- Passes a spring's force to the ball of a small friction swivel, which carries a desk pen's socket. Distances are from the ball's centre, downward.
- Ball: 5.5 mm, hardened and greased, with a flat 2.5 mm below its centre when upright. It spins freely and tilts up to 68°.
- Spring: 5 mm outside, 1 mm wire, its upper end at 3.7. It presses with 66 N.
- A 5.6 mm bore runs from the ball down to 3.8.
- The plate should add steady friction without scoring the ball, and keep the spring central.
- Hidden, indoors, never serviced.
- 10,000 a year.

Acetal suits a plate that must rub on hard steel for years without scoring it, and it moulds in one simple shot.

The top has a spherical seat of the ball's own 2.75 mm radius, about 1 mm deep. With the ball upright, its flat leaves some 10.5 mm² of projected contact, so the pressure is 66 / 10.5 = 6 MPa, low for acetal.

The disc is 5.3 mm across, 0.15 mm clear of the bore all round, so it slides but cannot cock far. It is 2 mm thick, which leaves nearly 1 mm under the seat. Below it a pilot, 2.7 mm tapering to 2.5 mm and 1.5 mm long, enters the spring's 3 mm inside and centres it.

Disc and pilot taper away from the spring's face, where the mould parts.

CAD program (CadQuery, mm):

```python
"""Pressure plate. Z = 0 is the face on the spring, 3.7 below the ball's centre, and Z points up to the ball.

BALL_Z, POCKET_Z (the spring's lower end) and PLATE_Z are heights from the underside of the swivel's foot.
"""

import cadquery as cq

BALL_D = 5.5
BALL_Z = 9.7
POCKET_Z = -3
SPRING_L = 9
PLATE_D, PLATE_T, PILOT_D, PILOT_L = 5.3, 2, 2.7, 1.5  # pressure plate
PLATE_Z = POCKET_Z + SPRING_L


def half(*points):
    """A half section through (diameter, z) points, to revolve about Z."""
    return cq.Workplane("XZ").polyline([(d / 2, z) for d, z in points]).close()


plate = (
    half((0, -PILOT_L), (PILOT_D - 0.2, -PILOT_L), (PILOT_D, 0), (PLATE_D, 0), (PLATE_D - 0.1, PLATE_T), (0, PLATE_T))
    .revolve(360, (0, 0, 0), (0, 1, 0))
    .cut(cq.Workplane("XY", origin=(0, 0, BALL_Z - PLATE_Z)).sphere(BALL_D / 2))
)

result = plate
```
